Work out the coil for one tooth of a twelve-tooth servo motor; four coils in series make a phase. We need 240,000 a year.

- Duty: 2 kW at 2,000 rpm on at most 11 A. Each turn in series gives 0.31 V a phase per 1,000 rpm with hot magnets, 0.33 V with cold ones. At 3,000 rpm the lines must stay under 190 V.
- Bobbin: a tube 13 wide and 64.5 long, with 14.5 between its cheeks, which stand at 39.1 and 53.6 from the motor's axis. The tube reaches 1.5 past the front of the core, which is 60 long, and 3 past its rear.
- Neighbouring coils limit the width: stay 0.15 inside a line at 15° to the tooth's middle, drawn from the axis.
- Both ends leave at the rear, at radius 55.7, 7.3 to one side of the tooth's middle and 10.5 to the other. Two slots in the outer cheek, open to the rear, let them out; their floors lie 1 and 7.2 behind the core, in that order. They pass through a board whose far face lies 12.6 behind the core.

There is no fan.

The current limit sets the turns: 2,000 W / (3 x 0.62 V x 11 A) = 98 in series. Four coils of 25 give 100, where 24 each would fall short. At 3,000 rpm the lines reach 100 x 0.33 x 3 x √3 = 171 V.

The wire is enamelled copper, 1.5 mm bare and 1.58 over the enamel, so 11 A makes 6.2 A/mm². Nine turns at 1.6 mm pitch fill the width between the cheeks. Two full layers and a third of seven make 25. The third layer leaves out the two places nearest the axis, where the slot is too narrow for it.

The wire steps to its next row or layer across the rear, which keeps the long sides straight and close packed. The start comes in from beyond the outer cheek, so no turn crosses it. The finish leaves over the top layer. Both ends stand 1.2 mm out of the board for soldering.

CAD program (CadQuery, mm):

```python
"""Coil. X runs from the motor's axis out along the tooth's middle, and Z to the rear.

z = 0 is the core's front face, so its rear face lies at z = 60."""

import math
import cadquery as cq

CORE_DRAFT = 2
SHEET = 0.5
SHEETS = 120
CORE_LENGTH = SHEET * SHEETS
SLOT_INNER = 38.2
SLOT_OUTER = 54.6
WIRE = 1.58
WIRE_PITCH, WIRE_BEND = 1.6, 2
ROWS, TOP_TURNS = 9, 7  # turns in each of two full layers, and in the third
FIRST_LAYER = 7.3  # from the tooth's middle to the wire's
TAIL_R, JOG_AT, JOG_ANGLE, FINISH_HIGH = 55.7, 1.8, 50, 8  # the wire's ends leave by two slots in the bobbin's head
BOBBIN_FRONT = 1.5
BOBBIN_REAR = 3
HEAD_HIGH = 11
HEAD_WALL = 1
BOARD_THICK = 1.6
TAIL = HEAD_HIGH + BOARD_THICK + 1.2


def lean(high, degrees=CORE_DRAFT):
    return high * math.tan(math.radians(degrees))


WIRE_SLOTS = [(-FIRST_LAYER, CORE_LENGTH + HEAD_WALL), (FIRST_LAYER + 2 * WIRE_PITCH, CORE_LENGTH + FINISH_HIGH - WIRE / 2)]
START, FINISH = ((math.sqrt(TAIL_R**2 - y**2), y) for y, _ in WIRE_SLOTS)


def coil_corners():
    """The wire from start to finish as (corner, bend radius): 25 turns in three layers (9, 9, 7).

    It steps to the next row or layer across the rear, where the first turn of a layer rides over the one that has climbed.
    The start comes in through the outer cheek, so that no turn crosses it; the finish leaves over the top layer."""
    turns = [(row, layer) for layer, rows in enumerate((range(ROWS)[::-1], range(ROWS), range(ROWS)[::-1][:TOP_TURNS])) for row in rows]

    def corner(side, row, layer, z):
        return cq.Vector((SLOT_INNER + SLOT_OUTER) / 2 + (row - (ROWS - 1) / 2) * WIRE_PITCH, side * (FIRST_LAYER + layer * WIRE_PITCH), z), WIRE_BEND + layer * WIRE_PITCH

    def tail(spot, high):
        return cq.Vector(*spot, CORE_LENGTH + high), WIRE_BEND

    first = corner(-1, *turns[0], CORE_LENGTH + JOG_AT)
    corners = [tail(START, TAIL), tail(START, JOG_AT + lean(START[0] - first[0].x, 90 - JOG_ANGLE)), first]
    for k, (turn, following) in enumerate(zip(turns, turns[1:] + [None])):
        corners += [corner(side, *turn, -BOBBIN_FRONT - (turn[1] + 0.5) * WIRE_PITCH) for side in (-1, 1)]
        if following:
            z = CORE_LENGTH + BOBBIN_REAR + (following[1] + 0.5 + (k in (ROWS, 2 * ROWS))) * WIRE_PITCH
            corners += [corner(1, *turn, z), corner(-1, *following, z)]
    last, _ = corner(1, *turns[-1], CORE_LENGTH + FINISH_HIGH)
    return [*corners, (last, WIRE_BEND), tail(FINISH, FINISH_HIGH), tail(FINISH, TAIL)]


def coil_bends():
    """Each bend as (where it begins, where it ends, heading before, heading after, radius)."""
    corners, bends = coil_corners(), []
    for (before, _), (corner, r), (after, _) in zip(corners, corners[1:], corners[2:]):
        come, go = (corner - before).normalized(), (after - corner).normalized()
        short = lean(r, math.degrees(come.getAngle(go)) / 2)
        bends.append((corner - come * short, corner + go * short, come, go, r))
    return bends


(head, _), *_, (tail, _) = coil_corners()
here, edges = head, []
for start, end, come, *_ in coil_bends():
    edges += [cq.Edge.makeLine(here, start), cq.Edge.makeTangentArc(start, come, end)]
    here = end
edges.append(cq.Edge.makeLine(here, tail))

result = (
    cq.Workplane(cq.Plane(origin=head.toTuple(), xDir=(1, 0, 0), normal=(0, 0, -1)))
    .circle(WIRE / 2)
    .sweep(cq.Wire.assembleEdges(edges), transition="transformed")
)
```
